Behind the ring magnet of a fan motor something must carry the flux from pole to pole and tie the magnet to the rotor's plastic hub. The magnet has four poles, is 29.42 mm in outer diameter and 14.5 mm long, and is glued in with 0.03 mm of glue all round. Taking the closed end's outer face as datum, it occupies 3.5 to 18 mm. The hub, 34 mm across, is moulded round this part and ends level with it at 19 mm; a 3 mm shaft runs through the middle in a boss of the same plastic. Torque is 0.017 Nm at most and speed 8,000 rpm, in humid air at times. Quantity: 200,000 yearly.

Flux wants soft iron, and the shape is a cup, so I deep draw it from DC01 strip 0.76 mm thick and plate it with zinc against rust. A turned cup would waste most of its bar.

The cup is 31 mm outside, which gives a 29.48 mm bore for magnet and glue and leaves the hub a skin of about 1.4 mm. At 19 mm high it needs a blank of about 56 mm, nearly 1.9 times its mean diameter, so it is drawn in two steps. The inner bottom radius is 2.4 mm, about three thicknesses, so that the sheet does not tear; the magnet starts above it.

A 10 mm hole in the floor lets the plastic boss pass round the shaft. Four 2.5 mm holes at 9 mm radius fill with plastic too and lock the cup against turning: 0.017 Nm is only about 0.5 N on each. The rim stands 1 mm past the magnet and can take balancing putty.

The model, in CadQuery:

```python
"""Yoke."""

import cadquery as cq

DEPTH = 38
HUB_END = 27
YOKE_D, YOKE_T, YOKE_R, YOKE_Z, YOKE_HOLE = 31, 0.76, 2.4, 8, 10
RIVETS, RIVET_R, RIVET_D = 4, 9, 2.5


def cup(d, radius, z, height):
    return (
        cq.Workplane("XY", origin=(0, 0, z))
        .circle(d / 2)
        .extrude(height)
        .faces("<Z")
        .edges()
        .fillet(radius)
    )


yoke = (
    cup(YOKE_D, YOKE_R + YOKE_T, 0, HUB_END - YOKE_Z)
    .cut(cup(YOKE_D - 2 * YOKE_T, YOKE_R, YOKE_T, DEPTH))
    .cut(cq.Workplane("XY").circle(YOKE_HOLE / 2).extrude(DEPTH))
)

# the hub's plastic runs through these and takes the torque
rivets = (
    cq.Workplane("XY")
    .polarArray(RIVET_R, 0, 360, RIVETS)
    .circle(RIVET_D / 2)
    .extrude(DEPTH)
)

result = yoke.cut(rivets)
```
